Inside a robot's turning column, 72 mm in bore, a bundle of fine wires about 4 mm thick twists along the axis and must be tied exactly there, below the motor that it feeds. With the motor's mounting face as zero, the tie belongs 95.5 mm down. The motor hangs 68 mm down, 40 mm square, and its sockets stand out to 26 mm from the axis on one side. On that side the adapter above the motor has a flat, 26.5 mm from the axis, with two M2.5 threads at +4 and +11. The load is only the bundle's pull as the column turns through 335 degrees. The whole drive is lowered into the column with the wires already tied. 300 a year.

The tie point lies under the motor and the threads lie beside it, so the stay is a long J. A leg runs down from the flat, a foot turns in beneath the motor, and a short tab stands up beside the axis.

I cut it from 2 mm stainless sheet by laser and bend it twice, with an inside radius of 2 mm. It is 10 mm wide. The leg is 124 mm high and passes the motor's sockets with 0.5 mm to spare; its outer face lies 28.5 mm from the axis, well inside the 36 mm of the bore.

The tab's face stands 2 mm off the axis, half the bundle's thickness, so a tied bundle is centred. Two half-round notches in its edges, of 2 mm radius, keep the cable tie at the right height and leave a 6 mm waist.

Two M2.5 screws, 7 mm apart, keep the leg upright.

The model, in CadQuery:

```python
"""Cable stay. Reaches under the reach motor, so that the harness is tied to its waist on the column's axis.

Drawn upright about the column's axis, with z = 0 at the foot's underside, 109.5 below the motor's mounting face.
Names that end in _Z or _TOP are heights above the robot's underside, with its lift down; the motor's mounting face is at 312.5.
"""

import cadquery as cq


def shifted(points, du=0, dv=0):
    return [(u + du, v + dv) for u, v in points]


def pair(x, y):
    return [(-x, y), (x, y)]


UNC4 = 2.845
CLEAR = {2: 2.4, 2.5: 2.9, UNC4: 3.2, 3: 3.4, 4: 4.5, 5: 5.5, 6: 6.6}
MOTOR_SHAFT_L = 25
SHAFT_Z = 356
SPLINE_TOP = SHAFT_Z - 18.5
HOUSING_FLAT_R = 26.5
REACH_MOTOR_Z = SPLINE_TOP - MOTOR_SHAFT_L
TIE_HOLE_D = 4
STAY_W, STAY_T, STAY_Z, STAY_TIE_Z, STAY_TAB_Y, STAY_TAB_TOP, STAY_TOP = 10, 2, 203, 217, 2, 221, REACH_MOTOR_Z + 14.5
STAY_SCREWS = [(0, STAY_TOP - 3.5), (0, STAY_TOP - 10.5)]


def drill(y, points, d, depth):
    return cq.Workplane("XZ", origin=(0, y, 0)).pushPoints(points).circle(d / 2).extrude(-depth)


tab, leg, tab_h, height = STAY_TAB_Y, HOUSING_FLAT_R, STAY_TAB_TOP - STAY_Z, STAY_TOP - STAY_Z
stay = (
    cq.Workplane("YZ")
    .polyline([(tab, 0), (leg + STAY_T, 0), (leg + STAY_T, height), (leg, height), (leg, STAY_T), (tab + STAY_T, STAY_T), (tab + STAY_T, tab_h), (tab, tab_h)])
    .close()
    .extrude(STAY_W / 2, both=True)
    .edges("|X").filter(lambda e: abs(e.Center().z - STAY_T) < 0.01).fillet(STAY_T)
    .edges("|X").filter(lambda e: abs(e.Center().z) < 0.01).fillet(2 * STAY_T)
    .cut(drill(tab, pair(STAY_W / 2, STAY_TIE_Z - STAY_Z), TIE_HOLE_D, STAY_T))
    .cut(drill(leg, shifted(STAY_SCREWS, 0, -STAY_Z), CLEAR[2.5], STAY_T))
)

result = stay
```
